Wrapping one corner of a robot's cabinet, this panel carries switches and lets in cooling air for two fans with about 7,500 mm² of open area together. The datum is the robot's centre on the floor, with this end at x = −500 mm and the side at y = 320. Neighbouring panels meet it at x = −95 and y = −147. Two plates behind it have M4 threads in their edges at z = 388 and 805: on the end at y = −120, 60 and 250, on the side at x = −420 and −120. Welding shifts the lower row by up to 1.5 mm. The lower plate's top is at z = 392, and the upper plate spans z = 800 to 810. On the side go an isolator (62 × 68 cut-out at x = −278, z = 660) and a sensor (28 × 32 at x = −147, z = 744). On the end go two 16 mm buttons at y = 30 and 90, z = 772. All snap into 1.5 mm sheet. 80 a year.

The snap-in units fix the sheet at 1.5 mm. I use 5052 aluminium, laser-cut, with the corner rolled to R50 and the whole panel painted. One piece round the corner avoids a seam where carts hit.

It stands from z = 380 to 812, so it covers both plate edges. The upright ends are turned in by 15 mm to stiffen them, from z = 402 to 794, which keeps the flanges clear of both plates.

Air enters through 24 slots of 80 × 5 mm in three columns. That is about 9,500 mm², more than the fans' own opening, so the wall isn't the bottleneck. They are cut with the outline and need no separate grille.

The upper screw row has round 4.5 mm holes. The lower row has 7.5 mm upright slots, which take up the weld error.

CAD program (FreeCAD, mm):

```python
"""Rear wall, drawn in the front wall's place, with its end at x = -500. In the robot it is turned by 180 degrees about z, so what the comments below call the front is this panel's end."""

import FreeCAD as App
import Part
from FreeCAD import Vector

SKIN = 1.5  # all walls, skirts and bins
PLATE = 8  # all steel plate
ROOF_Z = 384  # underside of the base's top plate
COVER_SLOT = 7.5  # for the covers' lower screws: it takes up the weldments' height
SEAM = 1  # the whole gap at x = -95, and half the gap at y = -147
WALL_X, WALL_Y, WALL_R = 500, 320, 50
WALL_Z = 380
WALL_TOP = 812
DOOR_Y = -147  # seam of the front
RETURN, RETURN_Z = 15, (402, 794)  # the walls' upright edges are turned in
TOWER_X = 95
SHELF_Z, SHELF_T = 810, 10
HANDOFF_X, HANDOFF_Z, HANDOFF_SIZE = 147, 744, (28, 32)
ISOLATOR_X, ISOLATOR_Z, ISOLATOR_SIZE = 278, 660, (62, 68)
RELEASE_Y, RELEASE_Z, RELEASE_D = (30, 90), 772, 16  # buttons in the rear wall that free the arm's and the wheels' brakes
CLEAR = {2: 2.4, 3: 3.4, 4: 4.5, 5: 5.5, 6: 6.6, 8: 9, 10: 11}
HALF_TURN = App.Placement(Vector(0, 0, 0), App.Rotation(Vector(0, 0, 1), 180))


def facing(point, way, x):
    """A place whose z points that way."""
    way, x = Vector(*way), Vector(*x)
    return App.Placement(Vector(*point), App.Rotation(x, way.cross(x), way, "ZXY"))


def cut_at(shape, places, tool):
    return shape.cut([tool.transformed(p.toMatrix()) for p in places])


def pierce(shape, places, d, depth):
    """Round openings that are cut, cast or printed with the piece."""
    return cut_at(shape, places, Part.makeCylinder(d / 2, depth + 1, Vector(0, 0, -depth)))


def window(shape, places, size, depth, corner=2):
    width, height = size
    opening = Part.makeBox(width, height, depth + 1, Vector(-width / 2, -height / 2, -depth))
    corners = [e for e in opening.Edges if abs(e.tangentAt(e.FirstParameter).z) > 0.9]
    return cut_at(shape, places, opening.makeFillet(corner, corners))


def slotted(shape, places, d, length, depth):
    """Upright slots."""
    r, h = d / 2, (length - d) / 2
    a, b = Vector(r, -h, -depth), Vector(r, h, -depth)
    c, e = Vector(-r, h, -depth), Vector(-r, -h, -depth)
    slot = Part.Wire([
        Part.LineSegment(a, b).toShape(),
        Part.Arc(b, Vector(0, h + r, -depth), c).toShape(),
        Part.LineSegment(c, e).toShape(),
        Part.Arc(e, Vector(0, -h - r, -depth), a).toShape(),
    ])
    return cut_at(shape, places, Part.Face(slot).extrude(Vector(0, 0, depth + 1)))


def bent(path, radius, thickness, low, amount):
    """Sheet bent once along a path of three points, which is its outer face; the metal lies to the left, and the radius is the outer one."""
    start, corner, end = [Vector(p[0], p[1], low) for p in path]
    a = Vector(0, 0, 1).cross(corner - start).normalize()
    b = Vector(0, 0, 1).cross(end - corner).normalize()
    middle = (a + b).normalize()
    centre = corner + middle * (radius / middle.dot(a))
    inner = radius - thickness
    section = Part.Wire([
        Part.LineSegment(start, centre - a * radius).toShape(),
        Part.Arc(centre - a * radius, centre - middle * radius, centre - b * radius).toShape(),
        Part.LineSegment(centre - b * radius, end).toShape(),
        Part.LineSegment(end, end + b * thickness).toShape(),
        Part.LineSegment(end + b * thickness, centre - b * inner).toShape(),
        Part.Arc(centre - b * inner, centre - middle * inner, centre - a * inner).toShape(),
        Part.LineSegment(centre - a * inner, start + a * thickness).toShape(),
        Part.LineSegment(start + a * thickness, start).toShape(),
    ])
    return Part.Face(section).extrude(Vector(0, 0, amount))


def on_front(y, z, x):
    return facing((-x, y, z), (-1, 0, 0), (0, -1, 0))


def on_rear(y, z, x):
    return facing((x, y, z), (1, 0, 0), (0, 1, 0))


def on_side(x, z, y):
    return facing((x, -y, z), (0, -1, 0), (1, 0, 0))


def panel_screws(upper):
    """Of the front half's wide wall."""
    z = SHELF_Z - SHELF_T / 2 if upper else ROOF_Z + PLATE / 2
    far = [HALF_TURN * on_side(x, z, WALL_Y) for x in (420, 120)]
    return [on_front(y, z, WALL_X) for y in (-120, 60, 250)] + far


HANDOFF, ISOLATOR = on_side(HANDOFF_X, HANDOFF_Z, WALL_Y), on_side(ISOLATOR_X, ISOLATOR_Z, WALL_Y)
RELEASES = [on_rear(-y, RELEASE_Z, WALL_X) for y in RELEASE_Y]


def wall_panel(path, low, top):
    """Upright sheet along a path, with a turned-in edge and its reliefs at each end."""
    points, (first, last) = [Vector(p[0], p[1], 0) for p in path], RETURN_Z
    panel = bent(path, WALL_R, SKIN, low, top - low)
    for end, beside, sense in ((points[0], points[1], 1), (points[-1], points[-2], -1)):
        along = (beside - end).normalize()
        left = Vector(0, 0, sense).cross(along)
        relief = facing(end + Vector(0, 0, (first + last) / 2), left * -1, along)
        panel = window(panel, [relief], (10, last - first + 4), SKIN, 0.9)
        edge = [end + left * RETURN, end, end + along * 7][::sense]
        panel = panel.fuse(bent(edge, 2 * SKIN, SKIN, first, last - first)).removeSplitter()
    return panel


def wide_wall():
    panel = wall_panel([(-TOWER_X - SEAM, WALL_Y), (-WALL_X, WALL_Y), (-WALL_X, DOOR_Y + SEAM)], WALL_Z, WALL_TOP)
    panel = pierce(panel, panel_screws(True), CLEAR[4], SKIN)
    return slotted(panel, panel_screws(False), CLEAR[4], COVER_SLOT, SKIN)


wall = wide_wall()
wall = window(wall, [HALF_TURN * HANDOFF], HANDOFF_SIZE, SKIN)
wall = window(wall, [HALF_TURN * ISOLATOR], ISOLATOR_SIZE, SKIN)
wall = pierce(wall, [HALF_TURN * p for p in RELEASES], RELEASE_D, SKIN)
wall = window(wall, [on_front(y, 660 + 12 * k, WALL_X) for y in (-40, 60, 160) for k in range(8)], (80, 5), SKIN)  # air inlet

result = wall
Part.show(result)
```
